Design the cover strip across the top of a UPS cabinet's removable front panel. It frames the console and carries two latches. Datum: centreline, the strip's lower edge, and the carcass front.

- Panel sheet: face 12 mm forward. Behind the strip it rises 492 mm wide to height 32, then 316 mm wide to 118. The console passes through a 260 × 68 opening in it, centred at height 68. It has 4 mm screw holes at (±70, 24), (±232, 24) and (±145, 108).
- Console: stays on the carcass, face 12.5 mm forward, centred at height 68. Its housing is 250 × 58; keys and display lie within 178 × 30.
- Latches: 22 mm type at (±221, 75), with 38 mm rings. Their cams bear 10.2 mm behind the strip's face, on keepers 13.8 mm forward.

Stay within 523 mm width and 130 mm height. The latches carry only the push of foam seals. Indoors, 40 °C, close to electronics, so it must be flame-retardant. 800 a year.

This is a visible, shaped cover with bosses, a recess and two latch seats, so I mould it in one piece from PC-ABS V0.

The latch fixes the depth: 13.8 + 10.2 puts the face 24 mm in front of the carcass. The body is 519 × 128 mm with a 3 mm wall and bevelled edges. The latch holes are 22.4 mm.

The console shows through a recess that narrows from 223 × 49 at the face to 207 × 41. It hides the housing's edge, clears every key, and ends 0.5 mm in front of the console, so the panel lifts away without a cable.

Six bosses stand on the panel sheet, with 2.8 mm pilots for 3.5 mm tapping screws. The ribs between them are 1.8 mm thick, 60% of the wall, to limit sink marks. The lower wall has a notch 496 mm wide and 12 mm deep where the panel sheet enters. Ribs and outer walls have 1° of draft.

The part in CadQuery (millimetres):

```python
"""Fascia. Origin: the middle of the lower edge, in the plane of the carcass's front."""

import math
import cadquery as cq

PILOT = {2.9: 2.3, 3.5: 2.8}  # for tapping screws in plastic
ROOT_R = 0.8  # at the bottom of the screw pilots
FASCIA_Y, PANEL_Y = -24, -12
PANEL_HALF = 259.5
TONGUE = ((246, 1392), (158, 1478))  # half width and top of the two steps that carry the fascia
TONGUE_NOTCH = 2 * TONGUE[0][0] + 4
FASCIA_Z, FASCIA_WALL, FASCIA_R = (1360, 1488), 3, 4.5
BEVEL_SIDE, BEVEL_LOW, BEVEL_TOP = 11, 14, 4
FASCIA_RIB, FASCIA_BOSS, RIB_X, RIB_Z, FASCIA_SCREW_X = 1.8, 6.6, 145, (1384, 1468), (70, 232)
FASCIA_SCREWS = [(s * x, z) for s in (-1, 1) for xs, z in zip((FASCIA_SCREW_X, [RIB_X]), RIB_Z) for x in xs]
LATCH_X = 221
LATCH_Z = 1435
LATCH_BODY = 22
CONSOLE_Z, CONSOLE_Y = 1428, -12.5
POCKET, POCKET_FLOOR = (223, 49), (207, 41)


def both(size):
    return (-size, size)


def around(middle, length):
    return (middle - length / 2, middle + length / 2)


def bevelled(front, back, corner=0):
    """A body with flat, slanting sides between two rectangles that lie square to y: (y, half width, bottom, top)."""
    (y0, half0, low0, high0), (y1, half1, low1, high1) = front, back
    body = (
        cq.Workplane("XZ", origin=(0, y0, (low0 + high0) / 2))
        .rect(2 * half0, high0 - low0)
        .workplane(offset=y0 - y1, origin=(0, y0, (low1 + high1) / 2))
        .rect(2 * half1, high1 - low1)
        .loft(ruled=True)
    )
    if corner:
        body = body.edges("not #Y").fillet(corner)
    return body


def fascia_body(wall):
    """The fascia's outer shape, or the room inside a wall of that thickness."""
    high, run = FASCIA_Z[1] - FASCIA_Z[0], PANEL_Y - FASCIA_Y
    side, low, top = (FASCIA_R * math.hypot(run, bevel) / run for bevel in (BEVEL_SIDE, BEVEL_LOW, BEVEL_TOP))
    rows = [
        (PANEL_Y + k * run, PANEL_HALF + k * BEVEL_SIDE - side, low - k * BEVEL_LOW, high + k * BEVEL_TOP - top)
        for k in (FASCIA_R / run - 1, 2)
    ]
    core = (
        cq.Workplane("XZ")
        .center(0, high / 2)
        .rect(2 * (PANEL_HALF - FASCIA_R), high - 2 * FASCIA_R)
        .extrude(-FASCIA_Y, taper=1)
        .intersect(bevelled(*rows))
        .solids()
    )
    behind = cq.Workplane("XZ").rect(600, 400).extrude(-20)
    return core.union(core.shell(FASCIA_R - wall)).cut(behind)


POCKET_Y, POCKET_Z = CONSOLE_Y - 0.5, CONSOLE_Z - FASCIA_Z[0]


def console_pocket():
    return bevelled(
        (FASCIA_Y, POCKET[0] / 2, *around(POCKET_Z, POCKET[1])),
        (POCKET_Y, POCKET_FLOOR[0] / 2, *around(POCKET_Z, POCKET_FLOOR[1])),
        corner=2,
    )


wall = FASCIA_WALL
inner, (low, high) = FASCIA_Y + wall, (z - FASCIA_Z[0] for z in RIB_Z)
screws = [(x, z - FASCIA_Z[0]) for x, z in FASCIA_SCREWS]

# screw bosses and the ribs between them; each boss's circle starts inside a rib
bosses = [
    cq.Location((x, z, 0), (0, 0, 1), -90 if z == high else 180 if x > 0 else 0)
    for x, z in screws
]
web = (
    cq.Sketch()
    .push([(0, low)])
    .rect(2 * FASCIA_SCREW_X[-1], FASCIA_RIB)
    .reset()
    .push([(x, (low + high) / 2) for x in both(RIB_X)])
    .rect(FASCIA_RIB, high - low)
    .reset()
    .push(bosses)
    .circle(FASCIA_BOSS / 2)
    .reset()
    .clean()
    .vertices()
    .fillet(wall / 2)
    .reset()
)
ribs = (
    cq.Workplane(cq.Plane((0, inner, 0), (-1, 0, 0), (0, 1, 0)))
    .placeSketch(web)
    .extrude(PANEL_Y - inner, taper=1)
)

pilots = (
    cq.Workplane("XZ", origin=(0, PANEL_Y, 0))
    .pushPoints(screws)
    .circle(PILOT[3.5] / 2)
    .extrude(PANEL_Y - inner + wall / 4)
    .faces("<Y")
    .edges()
    .fillet(ROOT_R)
)

# the panel's tongue enters
notch_end = TONGUE_NOTCH / 2 + PANEL_Y / math.tan(math.radians(89))
notch = (
    cq.Workplane("XY")
    .polyline([(-TONGUE_NOTCH / 2, 0), (-notch_end, PANEL_Y), (notch_end, PANEL_Y), (TONGUE_NOTCH / 2, 0)])
    .close()
    .extrude(BEVEL_LOW)
    .edges("|Z")
    .edges("<Y")
    .fillet(wall / 2)
)

pocket_wall = bevelled(
    (inner, POCKET[0] / 2 + 1, *around(POCKET_Z, POCKET[1] + 4)),
    (POCKET_Y, POCKET_FLOOR[0] / 2 + wall, *around(POCKET_Z, POCKET_FLOOR[1] + 2 * wall)),
    corner=4,
)

# 22 mm hole
latches = (
    cq.Workplane("XZ", origin=(0, inner, 0))
    .pushPoints([(x, LATCH_Z - FASCIA_Z[0]) for x in both(LATCH_X)])
    .circle((LATCH_BODY + 0.4) / 2)
    .extrude(wall)
)

# the feet of the ribs and of the pocket's wall, clear of the floor's outer edge
feet = cq.selectors.BoxSelector((-240, inner - 0.1, 18), (240, inner + 0.1, 117), boundingbox=True)

result = (
    fascia_body(0)
    .cut(fascia_body(wall))
    .cut(notch)
    .union(pocket_wall)
    .union(ribs)
    .edges(feet)
    .fillet(wall / 3)
    .cut(console_pocket())
    .cut(pilots)
    .cut(latches)
)
```
